In our vacuum gate valve, a bellows lets a pneumatic stem move a lever inside the vacuum. This part closes the lower end of the bellows and passes the stem's force on. Heights are from the face where the bellows joins.

- The bellows is 30 mm outside and 15 mm inside, and ends in a very thin diaphragm. Air is inside it, vacuum outside.
- The stem comes from above, inside the bellows. It is 13.9 mm thick, its shoulder rests 15 mm up, and an M8 stud 10 mm long projects from it.
- Below, two links stand 9.56 mm apart. They are 15 mm wide with round ends. Their 8 mm pin lies 15 mm down and turns in a bush 10 mm outside and 9.3 mm long.

The part travels 49 mm in a 31.7 mm bore. The stem pushes with up to 3.1 kN and pulls with 3.0 kN. It must be leak-tight at 1e-10 mbar, bear 250 °C and last 40,000 cycles. 400 a year.

Vacuum and air meet at this part, so it is one solid piece of 316L, turned and then milled below. The M8 hole opens to the air side and ends blind above a 4 mm disc, so nothing leaks or traps gas.

The disc's edge ends in a lip 0.5 mm thick, with a 1.5 mm groove behind it. A full edge would draw the heat away from the weld to the thin diaphragm. At 30 mm the disc keeps about 0.9 mm from the bore around it.

Upward, a boss of 13.8 mm fits inside the bellows and gives the stud its thread. Downward, a 7.94 mm tongue stands between the links. The 9.3 mm bush projects 0.7 mm on each side and keeps the links from rubbing on it. The eye lies 11 mm under the disc, so the links' round ends stay 3.5 mm clear. At 3.1 kN the bush presses on its seat with 3,100 / (10 × 7.94) = 39 MPa.

The model, in FreeCAD:

```python
"""End piece."""

import FreeCAD as App
import Part
from FreeCAD import Vector

BAR_T = 7.94
BELLOWS_D = 30
WELD_LIP = (27, 0.5, 1.5)
END_DISC_T, END_BOSS_D, END_BOSS_H, END_EYE, END_TONGUE = 4, 13.8, 15, 11, 19
BUSH_D = 10


def turned(*points):
    """Revolves a half section of (radius, z) points about z."""
    section = [Vector(x, 0, z) for x, z in points]
    face = Part.Face(Part.makePolygon(section + section[:1]))
    return face.revolve(Vector(0, 0, 0), Vector(0, 0, 1), 360)


def groove(radius, root_d, start, width):
    """The points of a groove in a rising half section."""
    return (radius, start), (root_d / 2, start), (root_d / 2, start + width), (radius, start + width)


r, bottom, (root, thick, relief) = BELLOWS_D / 2, -END_DISC_T - END_TONGUE, WELD_LIP
end = turned((0, bottom), (r, bottom), *groove(r, root, -thick - relief, relief), (r, 0), (0, 0))
for y in (BAR_T / 2, -BAR_T / 2 - BELLOWS_D):  # leaves a tongue between the short links
    end = end.cut(Part.makeBox(2 * BELLOWS_D, BELLOWS_D, END_TONGUE, Vector(-BELLOWS_D, y, bottom)))
end = end.fuse(Part.makeCylinder(END_BOSS_D / 2, END_BOSS_H)).removeSplitter()
end = end.cut(Part.makeCylinder(4, END_BOSS_H))  # M8, blind, on the air side
end = end.cut(Part.makeCylinder(BUSH_D / 2, BELLOWS_D, Vector(0, -r, -END_DISC_T - END_EYE), Vector(0, 1, 0)))

result = end.removeSplitter()
Part.show(result)
```
